A motorised slide with 120 mm of travel needs a base that everything else is lined up on. Two slides are stacked in each instrument: 200 a year. Datum: mid-travel, on the slide's centre line, at its underside; x toward the motor (mm).

- Two rails, 9 wide and 162 long, at y ±15; M3 screws at x −70, 10, 70. Carriages reach y ±25.
- The table's underside runs 10 above the rails' seat and passes out over both sides.
- End block, 12 thick, centre x −88; motor block, 35 thick, centre x 99.5. Both are 52 wide, with M4 threads in their feet at y ±21.
- Home switch: M3 at x 58 and 66, y 0.
- M4 screws from below at y ±7.5: x ±47.5 for the lower slide, x 47.5 and 122.5 for the upper.
- The upper slide carries about 5 N, centred 75 mm to one side, with its table at x −57.
- Leaks and dust should stay out of the rails. A sheet cover, screwed to the two blocks, roofs them over; its skirts end 1 above the table's top.

One shape has to serve both positions, so it has all six mounting threads and runs on to x 130 to hold the last pair. I mill it from aluminium 6061. Underside, flanks and holes come first, then the trough, so that rails and blocks share one flat floor.

The floor is 7 mm thick. As the upper slide it hangs out 104 mm from its nearest screws to the table. With the side walls its section has about 3,700 mm⁴, so 5 N bends it by 5 x 104³ / (3 x 69,000 x 3,700), or 7 µm. The load's lever also twists it, by 375 x 104 / (26,000 x 6,400), or 0.2 mrad.

The walls are 1.8 mm thick and end 1 mm under the table. They keep dirt off the rails and carry much of that stiffness. The trough is 52.4 wide, so the 52 mm blocks drop in and are roughly lined up before they are screwed down.

The block screws come from below, with heads sunk 4.5 mm so that the underside stays flat. 2.5 mm remain under each head.

CAD program (CadQuery, mm):

```python
"""Bed. A trough; the table passes between its walls and the cover's skirts."""

import cadquery as cq

TRAVEL = 120
SLIDE_W = 56
TABLE_L = 44
BLOCK_X = (TRAVEL + TABLE_L) / 2
BLOCK_W = 52
END_T = 12
MOTOR_BLOCK_T = 35
BED_X, BED_T, BED_H, TROUGH_W = (-BLOCK_X - END_T, BLOCK_X + MOTOR_BLOCK_T + 13), 7, 16, BLOCK_W + 0.4
RAIL_Y = 15
RAIL_HOLES = (-70, 10, 70)
RAIL_SCREWS = [(x, s * RAIL_Y) for s in (-1, 1) for x in RAIL_HOLES]
RISER_Y = 36.5
RISER_W = 12
RISER_HOLES = (-7.5, 7.5)
BAR_W = 16
BAR_Y = RISER_Y + (BAR_W - RISER_W) / 2
BLOCK_SCREW_Y = 21
BLOCK_SCREWS = [(x, s * BLOCK_SCREW_Y) for x in (-BLOCK_X - END_T / 2, BLOCK_X + MOTOR_BLOCK_T / 2) for s in (-1, 1)]
SENSOR_X = 66
SENSOR_SCREWS = (-8, 0)
LOWER_X = 38
UPPER_X = -46
MOUNT_X = LOWER_X - RISER_Y - UPPER_X
BED_TAPS = [(x, y) for x in (-MOUNT_X, MOUNT_X, MOUNT_X + RISER_Y + BAR_Y) for y in RISER_HOLES]
CLEAR = {3: 3.4, 4: 4.5, 5: 5.5, 6: 6.6}
SINK_D = {3: 6, 4: 8, 6: 11}
SINK = {3: 3.5, 4: 4.5, 6: 6.5}

SENSOR_TAPS = [(SENSOR_X + x, 0) for x in SENSOR_SCREWS]

BED_L = BED_X[1] - BED_X[0]

trough = cq.Workplane("XY", origin=(BED_X[0], 0, BED_T)).box(
    BED_L, TROUGH_W, BED_H - BED_T, centered=(False, True, False)
)

bed = (
    cq.Workplane("XY", origin=(BED_X[0], 0, 0))
    .box(BED_L, SLIDE_W, BED_H, centered=(False, True, False))
    .cut(trough)
    # All holes are drilled from the underside
    .faces("<Z")
    .workplane(origin=(0, 0, 0))
    .pushPoints(RAIL_SCREWS + SENSOR_TAPS)
    .hole(3)
    .pushPoints(BED_TAPS)
    .hole(4)
    .pushPoints(BLOCK_SCREWS)
    .cboreHole(CLEAR[4], SINK_D[4], SINK[4])
)

result = bed
```
